A robot's forearm rolls ±170° about its own length, driven by a toothed belt. This is the driven pulley, and the wrist's cables pass through it.

Datum: the rear face of a crossed roller bearing; distances run backward from it.
- Bearing inner ring: bore 35, eight M4 threads on Ø45. The outer ring begins at Ø66.
- Behind the bearing: a wall 11 mm thick with a Ø73 opening, then a chamber of 42 mm radius ending at 41 mm.
- Belt: HTD 5M, 20 mm wide, its middle at 27 mm; 48 teeth.
- The pinion has a flange on its rear end only. Pulley and belt are pushed on together from the front, and the belt must follow and stay on.
- Four cables up to 4 mm thick twist inside.
- Belt pull up to 1.4 kN.
- 150 a year.

Assembly decides the form. The belt slides onto this pulley from the rear, and both then reach the pinion from the front, so the pulley has one flange, Ø80 × 1.5 mm, on its front side. It pushes the belt onto the open end of the pinion. Afterwards this flange and the pinion's rear one keep the belt between them.

The toothed part is 22 mm wide for a 20 mm belt and lies 16 to 38 mm behind the bearing. A Ø57 neck joins it to the inner ring. It passes the Ø73 opening and stays clear of the outer ring. A 4 mm spigot centres the pulley in the ring's bore.

The Ø28 bore lets four loose cables twist without rubbing and leaves a 3.5 mm wall in the spigot. Eight M4 screws sit in deep counterbores, leaving 13.5 mm to clamp, so short screws do.

It is milled from 6061 from both sides, teeth included, then hard-anodised for wear.

The part in CadQuery (millimetres):

```python
"""Roll pulley. Its flange carries the belt onto the open end of the pinion; that and the pinion's flange keep the belt on.

z = 0 is the bearing's rear face and z points forward, so the brief's distances are negative here."""

import math
import cadquery as cq


def polar(radius, angle, centre=(0, 0)):
    return centre[0] + radius * math.cos(math.radians(angle)), centre[1] + radius * math.sin(math.radians(angle))


def heading(a, b):
    return math.degrees(math.atan2(b[1] - a[1], b[0] - a[0]))


def turned(point, angle, centre=(0, 0)):
    return polar(math.hypot(*point), heading((0, 0), point) + angle, centre)


def meet(a, from_a, b, from_b):
    """The pin that joins a link from a and a link from b, left of the line from a to b."""
    span = math.dist(a, b)
    return polar(from_a, heading(a, b) + math.degrees(math.acos((from_a**2 + span**2 - from_b**2) / (2 * from_a * span))), a)


FIT = 0.02  # off a shaft or spigot that slides into a reamed or bored seat
LEAD = 0.5  # lead-in chamfer
EDGE = 1  # chamfer at the rear mouth of the bore
CLEARANCE = {3: 3.4, 4: 4.5, 5: 5.5, 6: 6.6, 8: 9, 10: 11, 12: 13.5, 16: 17.5}
COUNTERBORE = {3: 6.5, 4: 7.5, 5: 9.5, 6: 11, 8: 14.5, 10: 17.5}
ROLL_RING = (35, 95, 15, 66, 8, 45, 83, 4)


class HTD5:
    pitch = 5
    land = 0.6
    width = 20
    depth = 2.15
    root = 1.6
    tip = 0.5


PULLEY_FLANGE = 1.5
ROLL_TEETH = 48
MOTOR_PLATE_T = 12
ROLL_ROOM = 30
ROLL_WALL = 11
ROLL_BORE = 28
GEAR_ROLL_COLLAR_END = 13.5


def pitch_radius(belt, teeth):
    return belt.pitch * teeth / (2 * math.pi)


def pulley_radius(belt, teeth):
    return pitch_radius(belt, teeth) - belt.land


def groove(belt, teeth):
    """The centres of a groove's root radius, on +x, and of the tip radius to its left."""
    radius = pulley_radius(belt, teeth)
    root = (radius - belt.depth + belt.root, 0)
    return root, meet((0, 0), radius - belt.tip, root, belt.root + belt.tip)


def arcs_through(plane, points):
    """A loop of arcs, from their starts and middles in turn."""
    loop = plane.moveTo(*points[0])
    ends = points[2::2] + points[:1]
    for middle, end in zip(points[1::2], ends):
        loop = loop.threePointArc(middle, end)
    return loop.close()


def toothed(plane, belt, teeth):
    """The section of a pulley, with a groove on +x."""
    radius, (root, tip) = pulley_radius(belt, teeth), groove(belt, teeth)
    half, inward = heading((0, 0), tip), heading(tip, root)
    flank = [polar(belt.tip, angle, tip) for angle in (inward, (inward + half) / 2, half)]
    tooth = [*((x, -y) for x, y in flank[::-1]), (radius - belt.depth, 0), *flank, polar(radius, 180 / teeth)]
    return arcs_through(plane, [turned(point, k * 360 / teeth) for k in range(teeth) for point in tooth])


RING_GRIP = 13.5
ROLL_PULLEY_FROM = GEAR_ROLL_COLLAR_END + PULLEY_FLANGE - MOTOR_PLATE_T - ROLL_ROOM - ROLL_WALL  # z = 0 lies on the bearing
SMALL_FACE = HTD5.width + 2

teeth_to = ROLL_PULLEY_FROM + SMALL_FACE
rear = cq.Workplane("XY", origin=(0, 0, ROLL_PULLEY_FROM))

# toothed body, flange, hub and spigot
pulley = (
    toothed(rear, HTD5, ROLL_TEETH).extrude(SMALL_FACE)
    .faces(">Z").workplane(origin=(0, 0, 0)).circle(80 / 2).extrude(PULLEY_FLANGE)
    .faces(">Z").workplane(origin=(0, 0, 0)).circle(57 / 2).extrude(-teeth_to - PULLEY_FLANGE)
    .faces(">Z").workplane(origin=(0, 0, 0)).circle((ROLL_RING[0] - FIT) / 2).extrude(4)
    .faces(">Z").edges().chamfer(LEAD)
)

# bore and bolt holes, from the rear
pulley = (
    pulley
    .faces("<Z").workplane(origin=(0, 0, 0))
    .cskHole(ROLL_BORE, ROLL_BORE + 2 * EDGE, 90)
    .faces("<Z").workplane(origin=(0, 0, 0))
    .polarArray(ROLL_RING[5] / 2, 22.5, 360, 8)
    .cboreHole(CLEARANCE[4], COUNTERBORE[4], -ROLL_PULLEY_FROM - RING_GRIP)
)

result = pulley
```
